Two pads press on a patient's hips from behind in a standing frame for clinics. Design the pad; its steel carrier exists.

- Carrier: a flat plate, 116 × 140 × 3 mm, with 12 mm corners. Datum is the plate's rear face. The plate's edges must not be reachable by skin or clothing.
- Push from the patient: 300 N, square to the plate.
- Mean pressure on the body: below 30 kPa.
- No hard edge where the patient slides past on entry.
- Wiped with disinfectant after each of about ten patients a day.
- Needed: 600 a year, with no more than 3,000 euros for a tool.

Soft, wipeable and rounded all over points to a foam pad moulded in one piece, with a skin and no sewn cover. A simple two-part mould suits the small tooling budget: the sides have 1.5 degrees of draft and there are no undercuts.

The pad is 150 × 178 mm and 35 mm thick. Its front edge is rounded to 18 mm, which leaves a flat of about 112 × 140 mm. Even if only that flat carries, 300 N gives 19 kPa.

The back has a recess 3 mm deep, 0.3 mm larger all round than the plate. The plate is glued in flush, with at least 6 mm of foam beyond its edges, even where the back is rounded, and 32 mm in front of it. The back edge is rounded to 10 mm and the corners to 26 mm, so nothing catches clothing.

CAD program (build123d, mm):

```python
"""Hip pad."""

from build123d import *

PAD_EDGE, PAD_DRAFT = 10, 1.5
HIP_PAD = (150, 178, 35)
HIP_PLATE = (116, 140, 3)


def plate_recess(w, h, t):
    with BuildSketch() as recess:
        RectangleRounded(w + 0.6, h + 0.6, 12.3)
    return recess.sketch


with BuildPart() as pad:
    with BuildSketch():
        RectangleRounded(*HIP_PAD[:2], 26)
    extrude(amount=HIP_PAD[2], taper=PAD_DRAFT)
    fillet(pad.edges().group_by(Axis.Z)[-1], 18)
    fillet(pad.edges().group_by(Axis.Z)[0], PAD_EDGE)
    extrude(plate_recess(*HIP_PLATE), amount=HIP_PLATE[2], taper=2, mode=Mode.SUBTRACT)

result = pad.part
```
